We need the upper housing for the drive end of a bed-top knee exerciser, 600 a year. It covers a mains supply and a motor, and is wiped daily and spilt on.

Datum: centre line, floor, and the housing's hip-side end (L = 0).
- Lower tub: meets at height 25, up to 270 wide, L 0 to 391. Six 3.5 mm screws from below at ±117, L 70, 206, 342.
- Track: 63 wide, top at 62, entering at L 0. Its rubber lips need a 30 mm slot to L 307; their flanges, 36 across, stand 65.4 high and must be squeezed 0.4.
- Frame tubes: 22 mm, at ±97, height 25. Socket: 12 mm, at -62, same wall and height.
- Mains inlet: 47 x 27.5, far wall, at -41, height 25.
- Motor top at 61; supply top at 51, out to -103.
- Control board: top at 62, centre L 338, holes 128 x 38; keys, display and lamps above, placed by its drawing.
- Panel: 154 x 76 x 2 with an unbroken foil, glued on the roof over them, L 307 to 383.

Stay below 75 high: the leg moves above. Beside the slot stay below 70: with the knee stretched to its stop, the leg's frame passes over at 71.

The housing encloses mains parts and has many openings and bosses, so I mould it in flame-retardant PC-ABS V0. Walls are 3 mm with 1.5° draft.

The lip flanges set the height. They stand at 65.4 and need 0.4 squeeze, so the roof's underside is at 65 and its top at 68. That leaves 4 mm over the motor. From 80 mm off centre the shoulders fall at about 25°, which sheds spills and still clears the supply's corner.

The slot runs out through the hip-side wall, so the housing can lift off once the carriage has left it. The openings for track, tubes, socket and inlet also reach the seam, so the housing drops over them. The track and inlet edges lean 3.5° where the mould halves shut.

Six tapered bosses take the tub screws. Four more hang from the roof and hold the control board 3 mm below it, with windows for keys, display and lamps. The screw holes in these four run right through the roof; the glued panel closes them and the windows against spills. The far end slopes 15° toward the user.

The model, in FreeCAD:

```python
"""Cover. X runs to the right as seen from the far end, Z up from the floor; L = 0 lies at Y = -550, and L runs toward -Y."""

import math
import FreeCAD as App
import Part
from FreeCAD import Vector

SIDES = (-1, 1)
RAIL_X = 135
DRAFT = 1.5
SHUT_OFF, INSIDE_R, ROOT_R = 3.5, 1.5, 1.2
HIP_Z = 25
TUBE_X = 97
TUBE_D = 22
WALL = 3
TOP_Z = 68
COVER_START, COVER_END = -550, -941
COVER_PLAN = [(112, COVER_START, 12), (135, -576, 16), (135, -914, 12), (74, COVER_END, 30)]
COVER_ROOF = [(80, TOP_Z, 10), (140, 40, 0), (140, 0, 0)]
NOSE_Y, NOSE_SLOPE, NOSE_R = -913, 15, 40
COVER_SCREWS = [(s * 117, y) for s in SIDES for y in (-620, -756, -892)]
SLOT_HALF, SLOT_END, LIP_FLANGE = 15, -857, 18
PANEL_KEYS = [(k * 18, -897) for k in (-1, 0, 1)]
PANEL_START_KEY = (49, -881)
DIGITS, DIGITS_SIZE = (5, -877), (37.6, 19)
MODE_LAMPS, LAMP_D = [(-60, -875 - 7.5 * k) for k in range(4)], 4
KEY_D = 11
START_KEY_D = 14
KEY_GAP = 3
TRACK_HALF, TRACK_TOP = 31.5, 62
FRAME_CABLE_X = 62
INLET_X, INLET_W, INLET_H = -41, 47, 27.5
SOCKET_X = -FRAME_CABLE_X
SOCKET_D = 12
PANEL_BOARD_AT = (0, -888)
PANEL_BOARD_HOLES = (128, 38)

UP = Vector(0, 0, 1)
FOOTWARD = Vector(0, -1, 0)
TO_XZ = App.Rotation(Vector(1, 0, 0), 90)
TO_YZ = App.Rotation(Vector(1, 1, 1), 120)


def cos(angle):
    return math.cos(math.radians(angle))


def tan(angle):
    return math.tan(math.radians(angle))


def both(half):
    """A whole outline, anticlockwise, from its right half listed from top to bottom."""
    return [(-x, y, r) for x, y, r in half] + [p for p in half[::-1] if p[0]]


def grid(at, pitch):
    return [(at[0] + s * pitch[0] / 2, at[1] + t * pitch[1] / 2) for s in SIDES for t in SIDES]


PANEL_BOARD_TOP = TOP_Z - WALL - KEY_GAP


def corners(points):
    """Where the round of each corner (x, y, radius) begins, peaks and ends, with its radius and turn."""
    spots, out = [Vector(x, y, 0) for x, y, r in points], []
    for k, spot in enumerate(spots):
        come = (spot - spots[k - 1]).normalize()
        go = (spots[(k + 1) % len(spots)] - spot).normalize()
        turn = math.degrees(math.atan2(come.cross(go).z, come.dot(go)))
        radius = points[k][2]
        back = radius * tan(abs(turn) / 2)
        middle = spot + (go - come).normalize() * (radius * (1 / cos(turn / 2) - 1)) if back else spot
        out.append((spot - come * back, middle, spot + go * back, radius, turn))
    return out


def outline(points):
    """The face inside a ring of corners (x, y, radius)."""
    ring, edges = corners(points), []
    for k, (start, middle, end, radius, turn) in enumerate(ring):
        before = ring[k - 1][2]
        if (start - before).Length > 1e-5:
            edges.append(Part.LineSegment(before, start).toShape())
        if (end - start).Length > 1e-5:
            edges.append(Part.Arc(start, middle, end).toShape())
    return Part.Face(Part.Wire(edges))


def shifted(points, by):
    """The same corners moved to the left of their way: inward, on an anticlockwise ring."""
    spots, out = [Vector(x, y, 0) for x, y, r in points], []
    for k, (start, middle, end, radius, turn) in enumerate(corners(points)):
        way = (spots[k] - spots[k - 1]).normalize()
        moved = spots[k] + App.Rotation(UP, 90 + turn / 2).multVec(way) * (by / cos(turn / 2))
        out.append((moved.x, moved.y, max(radius - by * math.copysign(1, turn), 0) if radius else 0))
    return out


def oblong(width, length, radius, at=(0, 0)):
    return [(at[0] + s * width / 2, at[1] + t * length / 2, radius) for s, t in ((-1, 1), (-1, -1), (1, -1), (1, 1))]


def prism(points, base, rotation, along):
    """An outline laid on the plane through base, and extruded."""
    face = outline(points)
    face.Placement = App.Placement(base, rotation)
    return face.extrude(along)


def drafted(points, z, height):
    """A block that stands on a convex outline at z and narrows upward by the draft."""
    narrowed = shifted(points, height * tan(DRAFT))
    low, high = corners(points), corners(narrowed)
    rise = Vector(0, 0, height)
    faces = [outline(points), outline(narrowed).translated(rise)]
    for k, (start, middle, end, radius, turn) in enumerate(low):
        before = low[k - 1][2]
        faces.append(Part.Face(Part.makePolygon([before, start, high[k][0] + rise, high[k - 1][2] + rise, before])))
        if radius:
            way = (start - before).normalize()
            centre = start + Vector(-way.y, way.x, 0) * radius
            cone = Part.makeCone(radius, high[k][3], height, centre, UP, turn)
            cone.rotate(centre, UP, math.degrees(math.atan2(way.y, way.x)) - 90)
            faces += [face for face in cone.Faces if isinstance(face.Surface, Part.Cone)]
    block = Part.Solid(Part.Shell(faces))
    if block.Volume < 0:
        block.reverse()
    return block.translated(Vector(0, 0, z))


def rod(at, along, d, length, draft=0):
    """A round boss or hole from a point; with draft it narrows toward its far end."""
    if draft:
        return Part.makeCone(d / 2, d / 2 - length * tan(draft), length, at, along)
    return Part.makeCylinder(d / 2, length, at, along)


def round_root(shape, at, radius=ROOT_R):
    """Rounds the corner in which the boss that rises from a point meets the roof."""
    root = [
        e for e in shape.Edges
        if math.hypot(e.CenterOfMass.x - at.x, e.CenterOfMass.y - at.y) < 3
        and all(v.Z > at.z + 1 for v in e.Vertexes)
    ]
    return shape.makeFillet(radius, root)


def nose_section(inset=0):
    """The cover from the side, in (y, z): its roof falls toward the foot end."""
    end = COVER_END - 10
    return shifted([(0, 0, 0), (0, TOP_Z, 0), (NOSE_Y, TOP_Z, NOSE_R), (end, TOP_Z - (NOSE_Y - end) * tan(NOSE_SLOPE), 0), (end, 0, 0)], inset)


def normal_z(face):
    u0, u1, v0, v1 = face.ParameterRange
    return face.normalAt((u0 + u1) / 2, (v0 + v1) / 2).z


def hood_body(inset=0):
    """The outside of the cover above the seam, or the room that lies inset within it."""
    body = drafted(shifted(both(COVER_PLAN), inset), HIP_Z, TOP_Z - HIP_Z + 2)
    roof = prism(shifted(both(COVER_ROOF), inset), Vector(0, 0, 0), TO_XZ, Vector(0, COVER_END - 10, 0))
    body = body.common(roof).removeSplitter()
    nose = prism(nose_section(inset), Vector(-2 * RAIL_X, 0, 0), TO_YZ, Vector(4 * RAIL_X, 0, 0))
    body = body.common(nose).removeSplitter()
    sides = [edge for face in body.Faces if abs(normal_z(face)) < 0.2 for edge in face.Edges]
    rim = [
        edge for face in body.Faces if normal_z(face) > 0.5
        for edge in face.Edges if any(edge.isSame(side) for side in sides)
    ]
    return body.makeFillet(max(WALL + 0.5 - inset, INSIDE_R), rim)


def leaning(half, closed_z, open_z):
    """The right edge of an opening, from its closed end toward the parting."""
    return [(half, closed_z, 0), (half + abs(open_z - closed_z) * tan(SHUT_OFF), open_z, 0)]


def wall_openings():
    """What passes through the end walls, as solids that open to the seam."""
    track = [*leaning(LIP_FLANGE + 0.2, TOP_Z - WALL, TRACK_TOP + 0.4), *leaning(TRACK_HALF + 0.4, TRACK_TOP + 0.4, HIP_Z - 1)]
    openings = [prism(both(track), Vector(0, COVER_START + 8, 0), TO_XZ, FOOTWARD * 16)]
    for s in SIDES:
        openings.append(rod(Vector(s * TUBE_X, COVER_START + 10, HIP_Z), FOOTWARD, TUBE_D + 0.6, 20))
    openings.append(rod(Vector(SOCKET_X, COVER_START + 8, HIP_Z), FOOTWARD, SOCKET_D + 0.2, 16))
    inlet = both([*leaning(INLET_W / 2 + 0.1, INLET_H / 2, 0), (INLET_W / 2 + 0.1, -INLET_H / 2, 0)])
    openings.append(prism(inlet, Vector(INLET_X, COVER_END + 8, HIP_Z), TO_XZ, FOOTWARD * 16))
    return openings


def hood_slot():
    start, end = COVER_START + 5, SLOT_END
    return drafted(oblong(2 * SLOT_HALF, start - end, 0, (0, (start + end) / 2)), TRACK_TOP, TOP_Z - TRACK_TOP)


def highest(shape):
    """The height of the topmost point on the edges of a shape."""
    return max(point.z for edge in shape.Edges for point in edge.discretize(100))


def hood_features(screws):
    """Hollows a hood, and gives it its screw bosses, its slot and the openings in its end walls."""
    hood = hood_body().cut(hood_body(WALL)).removeSplitter()
    mid_wall = hood_body(WALL / 2)
    for x, y in screws:
        foot = Vector(x, y, HIP_Z)
        boss = rod(foot, UP, 7.4, TOP_Z - HIP_Z, -0.6).common(mid_wall)
        hood = round_root(hood.fuse(boss).removeSplitter(), foot)
        hood = hood.cut(rod(foot, UP, 2.9, highest(boss) - HIP_Z - 2 * WALL + 1, 0.55))
    hood = hood.cut(wall_openings()).removeSplitter()
    return hood.cut(hood_slot()).removeSplitter()


def panel_windows():
    z = TOP_Z - WALL
    windows = [rod(Vector(x, y, z), UP, KEY_D + 0.6, WALL) for x, y in PANEL_KEYS]
    windows.append(rod(Vector(*PANEL_START_KEY, z), UP, START_KEY_D + 0.6, WALL))
    digits = oblong(DIGITS_SIZE[0] + 0.6, DIGITS_SIZE[1] + 0.6, 0.5, DIGITS)
    windows.append(prism(digits, Vector(0, 0, z), App.Rotation(), UP * WALL))
    windows += [rod(Vector(x, y, z), UP, LAMP_D, WALL) for x, y in MODE_LAMPS]
    return windows


part = hood_features(COVER_SCREWS)
part = part.cut(panel_windows()).removeSplitter()
for spot in grid(PANEL_BOARD_AT, PANEL_BOARD_HOLES):
    foot = Vector(*spot, PANEL_BOARD_TOP)
    part = part.fuse(rod(foot, UP, 5, KEY_GAP + 0.5, -DRAFT)).removeSplitter()
    part = round_root(part, foot)
    part = part.cut(rod(foot, UP, 1.7, KEY_GAP + WALL)).removeSplitter()

result = part
Part.show(result)
```
